Design the front half of a weatherproof generator case, which carries the bearing beside the turbine hub. Heights run forward from its rim: the rear cup has a recess 147 mm across and 2.5 mm deep, and a 1.5 mm O-ring of 145 mm bore between the rims needs a 1.2 mm gap; the stator, 126 mm across plus a key 3 mm high and 13.4 mm wide midway between two screws, reaches 6.8 mm and must not be touched, and its end turns, 114 mm across, reach 19.8 mm; a 17 x 40 x 12 mm bearing starts at 26.8 mm, held by a standard 40 mm bore circlip, with a 23 mm shaft collar behind it; and the hub's 24 mm collar, 4 mm long, lands on its inner ring. Four M5 screws on a 140 mm circle, sealed at thread and head by thread lock, have heads 8.5 mm across seated at 21 mm; the bearing brings 132 N sideways and 210 N endwise, at 10,000 cases a year.

The O-ring's squeeze should not depend on how hard the screws are tightened. A turned spigot 3.7 mm long therefore bottoms in the 2.5 mm recess and leaves exactly 1.2 mm. It is 146.94 mm across. The bearing seat opens at the other end, so it is bored in a second chucking that centres the cup on its finished spigot, and the bearing stays central.

The cup is die cast in A380 with 3.5 mm walls. The screw holes would leave a skin under 1 mm thick in the spigot, so it is cast open there with four notches, which stop short of the sealing face. The head pockets are cast to size.

The bearing presses into a 39.98 mm seat against a 3 mm lip. The boss ends at 42 mm, 3.2 mm above the inner ring, so the hub's collar clears it by 0.8 mm. That leaves only 1.35 mm of metal outside the circlip groove, which 210 N shears at 210 / (π x 42.5 x 1.35) = 1.2 MPa.

CAD program (build123d, mm):

```python
"""Front housing."""

import math
from build123d import *

BODY_D, CUP_H, WALL, EDGE_R = 150, 32, 3.5, 1.2
CORE_DRAFT, PIN_DRAFT, CORNER_R = 2, 1.5, 0.8
STOCK, LEAD_IN = 0.5, 0.4  # on machined faces, and at the mouth of each seat
SCREWS = 4
SCREW_PCD = 140
CLEAR_D = 5.5
RIB_R, RIB_BLEND = 8, 3
PILLAR_R = 6  # the screw ribs, inside
LAND_ANGLES, LAND_W, LAND_R = (21, 37, 53, 69), 3.5, 60.3  # sixteen lands round the stator
REGISTER_D, REGISTER_PLAY, REGISTER_DEPTH = 147, 0.06, 2.5
SPIGOT_CHAMFER, SPIGOT_ROOT = 0.25, 0.4
NOTCH_W = 4.5  # the spigot is cast open beside each screw hole, inside the O-ring
JOINT_GAP = 1.2
FRONT_DRAFT, CONE = 1, 5
BOSS_D, BOSS_H, BOSS_DRAFT, BOSS_BLEND = 49, 42, 8, 5
HEAD_BORE, HEAD_BLEND, HEAD_SEAT = 11, 0.5, 21  # pockets for the screw heads, cast to size
PINS_MEET = 8  # the screw holes are cored from both ends
FRONT_BEARING = FRONT_BORE, FRONT_SHOULDER, FRONT_OD, FRONT_W = 17, 24.4, 40, 12  # ISO 15 bearing 6203-2RS; clearance C3, as both rings are pressed
BEARING_SUNK = 3.2
FRONT_SEAT_D = FRONT_OD - 0.02  # N7, tight also when warm: the front bearing locates the shaft
CLIP_GROOVE = 42.5
CLIP_SLOT = 1.85
SLEEVE_D, LIP_D, LIP_T = 47, 34, 3  # shoulder behind the bearing
FOOT_H = 12
STATOR_D = 126
STACK = 20
SEAT_DEPTH = 12
STATOR_CLEAR = 0.8
REAR_Z = FOOT_H + CUP_H
FRONT_Z = REAR_Z + JOINT_GAP
SPIGOT_H = JOINT_GAP + REGISTER_DEPTH
STACK_Z = REAR_Z - SEAT_DEPTH
BEARING_SEAT = BOSS_H - BEARING_SUNK - FRONT_W
UP = (Align.CENTER, Align.CENTER, Align.MIN)


def tan(degrees):
    return math.tan(math.radians(degrees))


def face_height(r):
    """The front cup's conical face, which is CUP_H high at the screws."""
    return CUP_H + (SCREW_PCD / 2 - r) * tan(CONE)


def turned(*corners):
    """A solid of revolution about z through corners (r, z), or (r, z, fillet)."""
    with BuildPart() as solid:
        with BuildSketch(Plane.XZ) as section:
            Polygon(*[c[:2] for c in corners], align=None)
            for r, z, radius in (c for c in corners if len(c) == 3):
                fillet(section.vertices().sort_by_distance((r, z, 0))[0], radius)
        revolve(axis=Axis.Z)
    return solid.part


def cored(d, mouth, floor, *corner, draft=CORE_DRAFT):
    """A cast hole that is d across at its mouth and narrows by the draft toward its floor."""
    return turned((0, mouth), (d / 2, mouth), (d / 2 - abs(floor - mouth) * tan(draft), floor, *corner), (0, floor))


def bored(d, mouth, floor):
    """A turned seat with a lead-in at its mouth."""
    return turned((0, mouth), (d / 2 + LEAD_IN, mouth), (d / 2, mouth + math.copysign(LEAD_IN, floor - mouth)), (d / 2, floor), (0, floor))


def clearance_hole(mouth, end):
    return cored(CLEAR_D + 2 * abs(end - mouth) * tan(PIN_DRAFT), mouth, end, draft=PIN_DRAFT)


def rim(part):
    """The outer edges of a cup's closed end."""
    end = part.faces().filter_by(lambda f: f.bounding_box().min.Z > CUP_H / 2).sort_by(SortBy.AREA)[-1]
    return [e for e in end.edges() if math.hypot((e @ 0.5).X, (e @ 0.5).Y) > LAND_R - WALL]


def cup(outside, inside, draft, ledge=0, spigot=0):
    """A cast cup with screw ribs and stator lands, whose closed end has these two profiles, from the wall to the axis."""
    mouth = -spigot - STOCK
    ends = [turned((0, mouth), (BODY_D, mouth), *profile).rotate(Axis.Z, 45) for profile in (outside, inside)]
    with BuildPart() as room:
        with BuildSketch(Plane.XY.offset(mouth)) as plan:
            Circle(BODY_D / 2 - WALL)
            with PolarLocations(SCREW_PCD / 2, SCREWS):
                Circle(PILLAR_R, mode=Mode.SUBTRACT)
            for angle in LAND_ANGLES:
                with PolarLocations(BODY_D / 2, SCREWS, angle):
                    RectangleRounded(BODY_D - 2 * LAND_R, LAND_W, 1, mode=Mode.SUBTRACT)
            fillet([v for v in plan.vertices() if math.hypot(v.X, v.Y) > SCREW_PCD / 2], 3)
        extrude(amount=BOSS_H + spigot, taper=CORE_DRAFT)
        add(ends[1], mode=Mode.INTERSECT)
        fillet(rim(room.part), EDGE_R)
    with BuildPart() as shell:
        with BuildSketch(Plane.XY.offset(-STOCK)) as outline:
            Circle(BODY_D / 2 + ledge)
            with PolarLocations(SCREW_PCD / 2, SCREWS):
                Circle(RIB_R + ledge)
            fillet(outline.vertices(), RIB_BLEND)
        extrude(amount=BOSS_H + 2 * STOCK, taper=draft)
        add(ends[0], mode=Mode.INTERSECT)
        fillet(rim(shell.part), EDGE_R)
        if spigot:
            add(cored(REGISTER_D + 2 * STOCK, -STOCK, mouth))
        add(room.part, mode=Mode.SUBTRACT)
    return shell.part


def front_casting():
    """The conical face blends into the bearing's boss, which runs on inside as a sleeve."""
    foot = BOSS_D / 2 + (BOSS_H - face_height(BOSS_D / 2)) * tan(BOSS_DRAFT)
    lip, root, mouth = BEARING_SEAT - LIP_T, SLEEVE_D / 2 + STOCK, -SPIGOT_H - STOCK
    with BuildPart() as casting:
        add(cup([(BODY_D, face_height(BODY_D)), (foot, face_height(foot), BOSS_BLEND), (BOSS_D / 2, BOSS_H, EDGE_R), (0, BOSS_H)],
                [(BODY_D, face_height(BODY_D) - WALL), (root, face_height(root) - WALL, EDGE_R), (SLEEVE_D / 2, lip, EDGE_R), (0, lip)],
                FRONT_DRAFT, spigot=SPIGOT_H))
        with PolarLocations(SCREW_PCD / 2, SCREWS):
            add(cored(HEAD_BORE, CUP_H + 1, HEAD_SEAT, CORNER_R), mode=Mode.SUBTRACT)
        fillet([e for e in casting.edges(Select.NEW) if e.center().Z > CUP_H - 1], HEAD_BLEND)
        with PolarLocations(SCREW_PCD / 2, SCREWS):
            add([clearance_hole(end, PINS_MEET) for end in (mouth, HEAD_SEAT)], mode=Mode.SUBTRACT)
        with BuildSketch(Plane.XY.offset(mouth)), PolarLocations(REGISTER_D / 2, SCREWS):
            Rectangle(REGISTER_D - SCREW_PCD, NOTCH_W)
        extrude(amount=SPIGOT_H, taper=CORE_DRAFT, mode=Mode.SUBTRACT)
        add(cored(STATOR_D + 2 * STATOR_CLEAR, mouth, STACK_Z + STACK + STATOR_CLEAR - FRONT_Z), mode=Mode.SUBTRACT)
        add(cored(FRONT_OD - STOCK, BOSS_H, BEARING_SEAT + STOCK, CORNER_R), mode=Mode.SUBTRACT)
        add(cored(LIP_D, lip, BEARING_SEAT + STOCK), mode=Mode.SUBTRACT)
    return casting.part


spigot, under = (REGISTER_D - REGISTER_PLAY) / 2, -SPIGOT_H - 2 * STOCK
with BuildPart() as housing:
    add(front_casting())
    add(turned((0, -SPIGOT_H), (spigot - SPIGOT_CHAMFER, -SPIGOT_H), (spigot, SPIGOT_CHAMFER - SPIGOT_H), (spigot, 0, SPIGOT_ROOT),
               (BODY_D, 0), (BODY_D, under), (0, under)), mode=Mode.SUBTRACT)
    add(bored(FRONT_SEAT_D, BOSS_H, BEARING_SEAT), mode=Mode.SUBTRACT)
    with Locations((0, 0, BEARING_SEAT + FRONT_W)):
        Cylinder(CLIP_GROOVE / 2, CLIP_SLOT, align=UP, mode=Mode.SUBTRACT)

result = housing.part
```
